Design the housing that carries a track sprocket's shaft between a rover's hull and its track plate, so that the gearhead sees no belt pull. From the hull's outer face at 0, the gearhead's 40 mm pilot enters by 2 mm and a 26 mm coupling turns from 5 to 37 mm. Two 6004 bearings (20 × 42 × 12) stand at 37 to 49 and 61 to 73 mm. The plate's face is at 73 mm; it has a 68 mm recess, 2 mm deep, round a 42 mm spigot that must be centred on the shaft. Four M5 screws on a 52 mm circle run from the plate to the gearhead. Belt pull peaks at 256 N, 121 mm out. Mud surrounds it; 50 are needed yearly.

Everything here is concentric, so I turn it from 6061-T6: 66 mm outside, to enter the plate's 68 mm recess, and 75 mm long, to reach its bottom.

From the hull end a 40 mm bore, 32 mm deep, takes the pilot and leaves 7 mm round the coupling. From the other end a 42 mm bore, 38 mm deep, holds both bearings, and its last 2 mm take the plate's spigot. One bore thus aligns bearings and plate. A 36 mm opening leaves a 5 mm thick shoulder, against which the inner bearing seats.

At peak pull the outer bearing carries 256 × 78 / 24 = 832 N and the inner one 256 × 54 / 24 = 576 N in the opposite sense.

The screw holes are 5.5 mm, opened to 7 mm for the first 35 mm from the hull end. They are drilled from both ends, so the narrow drill has only 40 mm to go. Between screw hole and bearing bore the wall is 26 − 2.75 − 21 = 2.25 mm.

The part in build123d (millimetres):

```python
"""Drive housing. The gearhead's pilot centres it, and its bearing bore the inner plate; four screws draw plate, housing, hull and gearhead together."""

import math
from build123d import *

HULL_X = 170
INNER_PLATE_X = 243
DRIVE_L, DRIVE_D, DRIVE_PCD, DRIVE_PILOT = INNER_PLATE_X - HULL_X, 66, 52, 40  # size 60 gearhead face
DRIVE_BEARINGS = (37, 61)
PLATE_SPIGOT = 2  # of the inner plate, in the drive housing's bearing bore
CLEARANCE = {2: 2.4, 2.5: 2.9, 3: 3.4, 4: 4.5, 5: 5.5, 6: 6.6, 8: 9, 12: 13.5}
BEARINGS = {"686": (6, 13, 5), "688": (8, 16, 5), "6900": (10, 22, 6), "6001": (12, 28, 8), "6004": (20, 42, 12),
            "6706": (30, 37, 4), "6807": (35, 47, 7), "6810": (50, 65, 7)}
LEAD_IN = 0.5
Z = Vector(0, 0, 1)


def polar(radius, degrees, about=(0, 0)):
    return about[0] + radius * math.cos(math.radians(degrees)), about[1] + radius * math.sin(math.radians(degrees))


def outline(*corners):
    """A face through corners (u, v) or (u, v, radius)."""
    points, runs = [Vector(c[0], c[1]) for c in corners], []
    for k, corner in enumerate(corners):
        here = points[k]
        back, on = (points[k - 1] - here).normalized(), (points[(k + 1) % len(points)] - here).normalized()
        radius, half = corner[2] if len(corner) > 2 else 0, math.radians(back.get_angle(on)) / 2
        middle = here + (back + on).normalized() * (radius / math.sin(half) - radius) if radius else None
        runs.append((here + back * radius / math.tan(half), middle, here + on * radius / math.tan(half)))
    return joined(runs)


def joined(arcs):
    """A face from arcs (start, middle, end), with a line from each to the next."""
    edges = []
    for (start, middle, end), following in zip(arcs, arcs[1:] + arcs[:1]):
        if middle is not None:
            edges.append(Edge.make_three_point_arc(start, middle, end))
        if (following[0] - end).length > 1e-6:
            edges.append(Edge.make_line(end, following[0]))
    return Face(Wire(edges))


def facing(way, *points):
    return [Location(Plane(Vector(point), z_dir=way)) for point in points]


def ring(pcd, count, start=0):
    return [polar(pcd / 2, start + 360 * k / count) for k in range(count)]


def on_z(z, points, way=1):
    return facing(Z * way, *((u, v, z) for u, v in points))


ORIGIN = [(0, 0)]


def turned(*profile, axis="z"):
    """Revolves a section given as (diameter, position along the axis)."""
    face = outline(*((d / 2, along) for d, along in profile))
    plane, about = {"x": (Plane.YX, Axis.X), "y": (Plane.XY, Axis.Y), "z": (Plane.XZ, Axis.Z)}[axis]
    revolve(plane * face, about)


def shaft_profile(*steps):
    """A solid shaft's section from steps (diameter, from, to), with a lead-in at both ends."""
    points = [point for d, start, end in steps for point in ((d, start), (d, end))]
    (d0, z0), (d1, z1) = points[0], points[-1]
    return [(0, z0), (d0 - 2 * LEAD_IN, z0), (d0, z0 + LEAD_IN), *points[1:-1], (d1, z1 - LEAD_IN), (d1 - 2 * LEAD_IN, z1), (0, z1)]


def bored(places, *steps):
    """Cuts a round hole at each place; its section is (diameter, depth)."""
    section = outline((0, -steps[0][1]), *((d / 2, -depth) for d, depth in steps), (0, -steps[-1][1]))
    with Locations(*places):
        add(Solid.revolve(Plane.XZ * section, 360, Axis.Z), mode=Mode.SUBTRACT)


def hole(places, d, depth):
    bored(places, (d, 0), (d, depth))


def seat(places, d, depth):
    bored(places, (d + 2 * LEAD_IN, 0), (d, LEAD_IN), (d, depth))


def clear(places, thread, depth):
    hole(places, CLEARANCE[thread], depth)


DRIVE_SCREWS = ring(DRIVE_PCD, 4, 45)

length = DRIVE_L + PLATE_SPIGOT
with BuildPart() as housing:
    turned(*shaft_profile((DRIVE_D, 0, length)))
    seat(on_z(0, ORIGIN, -1), DRIVE_PILOT, DRIVE_BEARINGS[0] - 5)
    seat(on_z(length, ORIGIN), BEARINGS["6004"][1], length - DRIVE_BEARINGS[0])
    hole(on_z(length, ORIGIN), 36, length)
    clear(on_z(length, DRIVE_SCREWS), 5, length)
    hole(on_z(0, DRIVE_SCREWS, -1), 7, DRIVE_BEARINGS[0] - 2)

result = housing.part
```
